A robot arm stands on a round steel column, and this piece joins the column to a foundry's concrete floor. We need 1,000 a year.

- Column: steel tube, 355.6 mm outside and 339.6 mm inside, standing upright on the middle of the piece and welded to it.
- Floor: M16 anchors, tightened from above with a torque wrench after the column is in place.
- Load: a tilting moment of up to 2,700 N m from any side in service, when no anchor may be pulled by more than 5 kN; about 19,000 N m for a moment in a crash.
- Everything must fit in a 600 mm circle.
- The floor is hosed down, and people handle the piece by its edge.

The wrench decides the shape. Anchors inside the tube couldn't be reached, so I make a flat ring that stands out all round: 500 mm outside, 310 inside, 20 thick. Eight 18 mm holes lie on a 450 mm circle, 47 mm from the tube's face, which leaves room for a socket beside the weld.

With eight anchors the worst one sees 4 × 2,700 / (8 × 0.45) = 3 kN, and 21 kN in a crash. That bends the ring at the tube: 21,000 N × 47 mm over about 140 mm of width and 20 mm of thickness is 106 MPa, so S235 is enough and welds easily.

The ring is laser-cut from plate and the holes are drilled. It is too large to tumble, so both its outer edges are broken by 0.5 mm for the hands. The upper one alone wouldn't do: the lower would stay sharp from the laser, and there the fingers bear the ring's 19 kg when it is lifted. Paint follows welding.

CAD program (CadQuery, mm):

```python
"""Pedestal foot."""

import cadquery as cq

EDGE_BREAK = 0.5  # on cut edges that a hand meets, where the piece is too large to be tumbled

PEDESTAL_STOCK = 20
FOOT_DIAMETER = 500
PEDESTAL_OPENING = 310
ANCHOR_CIRCLE, ANCHOR_COUNT, ANCHOR_START = 450, 8, 22.5
ANCHOR_CLEAR = 18  # clearance for M16

result = (
    cq.Workplane("XY")
    .circle(FOOT_DIAMETER / 2)
    .extrude(PEDESTAL_STOCK)
    # rim and lower rim: the fingers lift the ring here
    .edges("%CIRCLE")
    .chamfer(EDGE_BREAK)
    # pedestal opening
    .faces(">Z")
    .workplane(origin=(0, 0, PEDESTAL_STOCK))
    .hole(PEDESTAL_OPENING)
    # anchors
    .polarArray(ANCHOR_CIRCLE / 2, ANCHOR_START, 360, ANCHOR_COUNT)
    .hole(ANCHOR_CLEAR)
)
```
